- Pressure tube and rail of a rodless air slide: 8 bar, tested at 12. Heights are from the base, widths from the centreline.
- Pistons: oval bore 25.5 x 14 mm, axis 14.5 up. Their 2.6 mm drive neck passes through the roof.
- Steel bands close its path: 7 x 0.15 mm flush with the bore, 9 x 0.1 mm at height 24. Magnet strips, 1.5 x 1 mm, lie under the upper band at ±3.8.
- Table: 3 mm bearing strips at ±23, height 20. Its underside slopes up at 15° inward from ±21.
- End covers, 397 mm apart: M4 screws at (±18.25, 15.5) and (4.5, 4.5), the last to the right as one faces either end; airways at (±17.5, 5.5).
- Stop bridges press down at height 20; hooks outside ±23.5 pull up at 14.5, 1,875 N a side.
- Switches: 4 mm C-slots, height 4.9.
- Unoiled air, dust; 3,000 a year.

Bore, airways, grooves and shoulders keep one section over 397 mm, so the barrel is extruded in 6063-T6. It leaves the press as a closed hollow, in which the two halves of the roof hold each other in place. The slot is milled open afterwards, 3.4 mm wide, which gives the neck 0.4 mm a side.

Each half of the roof is then a cantilever. It is weakest over the bore's round side, about 2.4 mm thick and 9 mm from the slot's middle. At 12 bar the moment is 1.2 x 9² / 2 = 49 N·mm per mm, so the stress is 6 x 49 / 2.4² = 51 MPa, against a yield of about 170.

A seat 0.15 mm deep takes the inner band flush, so the piston seals meet no step. The hook grooves leave a lip 5.5 mm thick, which is squeezed between bridge and hook. Hard anodising resists wear in unoiled air; the threads are masked.

The model, in build123d:

```python
"""Barrel."""

from collections import namedtuple
from math import radians, tan
from build123d import *

STROKE = 280  # without the stroke adjusting units
LENGTH = STROKE + 148
SIDES = (-1, 1)
EDGE_R = 0.4  # corners of the extrusions
COVER_L = 15.5
SCREWS = [(-18.25, 15.5), (18.25, 15.5), (4.5, 4.5)]
END_PORT_X = 17.5
AIRWAY_D = 3
PASSAGE_Z = 5.5
BARREL_L, BARREL_W = LENGTH - 2 * COVER_L, 52
SHOULDER_X, SHOULDER_Z, CREST_X, ROOF_ANGLE = 21, 20, 5.3, 15
UPPER_GROOVE_Z, UPPER_GROOVE_H, UPPER_GROOVE_DEPTH = 14.5, 4.5, 4
LOWER_GROOVE_Z, LOWER_GROOVE_H, SWITCH_X, SWITCH_D = 4.9, 3.2, 23.4, 4.2  # 4 mm C-slot, for drop-in switches 2.8 wide
BORE_W, BORE_H, BORE_Z = 25.5, 14, 14.5  # oval of 315 mm2
BORE_TOP = BORE_Z + BORE_H / 2
SLOT_W, LEAD_IN, SEAT_PLAY = 3.4, 0.5, 0.05  # the seal band lies flush in a seat under the slot
STRIP_X = 3.8
STRIP_GROOVE_W = 1.8
STRIP_GROOVE_H = 1.15
DUST_Z = 24
SEAL_W, SEAL_T = 7, 0.15
SEAL_Z = BORE_TOP + SEAL_T
Holes = namedtuple("Holes", "at along d depth tap thread sink point", defaults=(0, 0, 0, 118))
BACK = (0, 1, 0)
RIGHT = (1, 0, 0)
BARREL_HOLES = {"cover screws": Holes([(x, -BARREL_L / 2, z) for x, z in SCREWS], BACK, 3.3, 13, 4, 10.5)}


def drilled(table):
    """What the drills, taps and countersinks of a hole table take away."""
    solids = []
    for h in table.values():
        r, major = h.d / 2, (h.tap or h.d) / 2
        wall = [(h.sink / 2, 0), (major, h.sink / 2 - major)] if h.sink else [(major, 0)]
        depth = max(h.depth, h.thread + 0.1)
        wall += [(major, h.thread), (r, h.thread)] if h.tap else []
        with BuildPart() as hole:
            with BuildSketch(Plane.XZ):
                Polygon((0, 0), *wall, (r, depth), (0, depth + r / tan(radians(h.point / 2))), align=None)
            revolve(axis=Axis.Z)
        solids += [Plane(at, z_dir=h.along) * hole.part for at in h.at]
    return solids


def across(y):
    """The plane of a cross-section; it faces the front."""
    return Plane.XZ.offset(-y)


def oval(inset=0.0):
    """The bore's outline, smaller all round by the inset."""
    with BuildSketch() as outline:
        SlotOverall(BORE_W - 2 * inset, BORE_H - 2 * inset)
    return outline.face()


def roof(x, shoulder=SHOULDER_Z):
    """The point of the sloping roof at x."""
    return x, shoulder + (SHOULDER_X - x) * tan(radians(ROOF_ANGLE))


def both_sides(half):
    return half + [(-x, z) for x, z in reversed(half)]


def barrel_section():
    with BuildSketch() as section:
        Polygon(*both_sides([(BARREL_W / 2, 0), (BARREL_W / 2, SHOULDER_Z), roof(SHOULDER_X), roof(CREST_X)]), align=None)
        for s in SIDES:
            with Locations((s * BARREL_W / 2, UPPER_GROOVE_Z - UPPER_GROOVE_H / 2)):
                Rectangle(2 * UPPER_GROOVE_DEPTH, UPPER_GROOVE_H, mode=Mode.SUBTRACT)
            with Locations((s * BARREL_W / 2, LOWER_GROOVE_Z)):
                Rectangle(BARREL_W - 2 * SWITCH_X, LOWER_GROOVE_H, mode=Mode.SUBTRACT)
            with Locations((s * SWITCH_X, LOWER_GROOVE_Z)):
                Circle(SWITCH_D / 2, mode=Mode.SUBTRACT)
        fillet([v for v in section.vertices() if abs(v.X) > SHOULDER_X + 0.5], EDGE_R)
        add(Pos(0, BORE_Z) * oval(), mode=Mode.SUBTRACT)
        seat_x = STRIP_X + STRIP_GROOVE_W / 2
        slot = [(SEAL_W / 2 + SEAT_PLAY, BORE_TOP), (SEAL_W / 2 + SEAT_PLAY, SEAL_Z), (SLOT_W / 2, SEAL_Z), (SLOT_W / 2, DUST_Z),
                (seat_x, DUST_Z), (seat_x, DUST_Z + 1)]
        Polygon(*both_sides(slot), align=None, mode=Mode.SUBTRACT)
        with Locations([(s * STRIP_X, DUST_Z - STRIP_GROOVE_H / 2) for s in SIDES]):
            Rectangle(STRIP_GROOVE_W, STRIP_GROOVE_H, mode=Mode.SUBTRACT)
        with Locations([(s * END_PORT_X, PASSAGE_Z) for s in SIDES]):
            Circle(AIRWAY_D / 2 + 0.1, mode=Mode.SUBTRACT)
    return section.face()


def facing(at, way):
    """Puts a piece's z axis along the way."""
    return Plane(at, x_dir=BACK if way[0] else RIGHT, z_dir=way).location


with BuildPart() as barrel:
    extrude(across(0) * barrel_section(), BARREL_L / 2, both=True)
    mouth = extrude(facing((0, -BARREL_L / 2, BORE_Z), BACK) * oval(-LEAD_IN), 1.5, taper=30, mode=Mode.PRIVATE)
    with PolarLocations(0, 2):
        add([mouth, *drilled(BARREL_HOLES)], mode=Mode.SUBTRACT)

result = barrel.part
```
